Users crank a small dividing table with this wheel, by its rim or by two pegs. The datum is its inner face, which meets a 26 mm dial.

- Shaft: 9.96 mm out to 16 mm, then M8 out to 29 mm. A flat 0.8 mm deep is centred at 5.2 mm.
- An M8 lock nut, 13 mm across flats, on a 16 mm washer holds the wheel against the dial. A socket must reach it.
- The shaft's axis is 31.5 mm above the machine's bed, and the wheel must turn clear of it.
- The pegs are 7 mm across with M5 studs 8 mm long.
- Cranking torque is 0.6 N m, with at most 30 N at a peg.
- Oily hands, chips, coolant.
- 1,500 wheels a year.

Torque and hand force set the smallest peg radius: 0.6 N m / 30 N = 20 mm. The bed sets the largest rim. A 61 mm wheel clears the bed by 1 mm, and pegs at 25 mm radius need 24 N.

It is turned in one piece from free-cutting steel, which also gives it some flywheel weight. The rim is 11 mm wide, enough thread for the pegs' studs, and is knurled for oily fingers.

The hub is 25 mm across and holds an M5 set screw over the shaft's flat, so the drive does not rely on the nut's friction.

From outside, a recess of 23 mm leaves room for a socket. Its floor lies 17 mm from the inner face, 1 mm beyond the shaft's shoulder, so the washer presses on the wheel and not on the shaft.

The model, in build123d:

```python
"""Handwheel."""

from build123d import *

UP = (Align.CENTER, Align.CENTER, Align.MIN)
EDGE = 0.5  # broken edges
KNURL_COUNT, KNURL_DEPTH, KNURL_ANGLE = 100, 0.4, 30
SHAFT_D = 10
HAND_D, HAND_L, HAND_T, HAND_EDGE = 61, 24.5, 11, 1.5
HUB_D, HUB_L, CONE_D, HUB_SCREW = 25, 10.5, 35, 5.2
RECESS_D, RECESS_Z = 23, 17  # for the nut
PEG_R = 25


def polar(r, angle):
    return Vector(r, 0).rotate(Axis.Z, angle)


def rim(part, d, z):
    """The circular edge of that diameter at that height."""
    return [e for e in part.edges().filter_by(GeomType.CIRCLE) if abs(2 * e.radius - d) < 1e-3 and abs(e.arc_center.Z - z) < 1e-3]


def disc(d, z0, z1, mode=Mode.ADD):
    """A turned or bored diameter between two heights."""
    with Locations((0, 0, z0)):
        Cylinder(d / 2, z1 - z0, align=UP, mode=mode)


def radial(r, angle, z):
    """The plane that touches a cylinder about z."""
    return Plane(polar(r, angle) + (0, 0, z), x_dir=(0, 0, 1), z_dir=polar(1, angle))


def knurl(d, z0, z1):
    """V-grooves of both hands in a rim of that diameter; they cross at its middle."""
    for hand in -1, 1:
        with PolarLocations(d / 2 - KNURL_DEPTH, KNURL_COUNT):
            with Locations(Pos(0, 0, (z0 + z1) / 2) * Rot(hand * KNURL_ANGLE, 0, 0) * Rot(0, 0, -45)):
                Box(2 * KNURL_DEPTH, 2 * KNURL_DEPTH, 1.5 * (z1 - z0), align=(Align.MIN, Align.MIN, Align.CENTER), mode=Mode.SUBTRACT)


with BuildPart() as wheel:
    with BuildSketch(Plane.XZ):
        Polygon((0, 0), (HUB_D / 2, 0), (HUB_D / 2, HUB_L), (CONE_D / 2, HAND_L - HAND_T), (HAND_D / 2, HAND_L - HAND_T), (HAND_D / 2, HAND_L), (0, HAND_L), align=None)
    revolve(axis=Axis.Z)
    fillet(rim(wheel, HAND_D, HAND_L) + rim(wheel, HAND_D, HAND_L - HAND_T), HAND_EDGE)
    chamfer(rim(wheel, HUB_D, 0), EDGE)
    with Locations((0, 0, HAND_L)):
        CounterBoreHole(SHAFT_D / 2, RECESS_D / 2, HAND_L - RECESS_Z)
        with PolarLocations(PEG_R, 2, 90):
            Hole(5 / 2)
    with Locations(radial(0, 0, HUB_SCREW)):
        disc(5, 0, HUB_D, Mode.SUBTRACT)
    knurl(HAND_D, HAND_L - HAND_T, HAND_L)

result = wheel.part
```
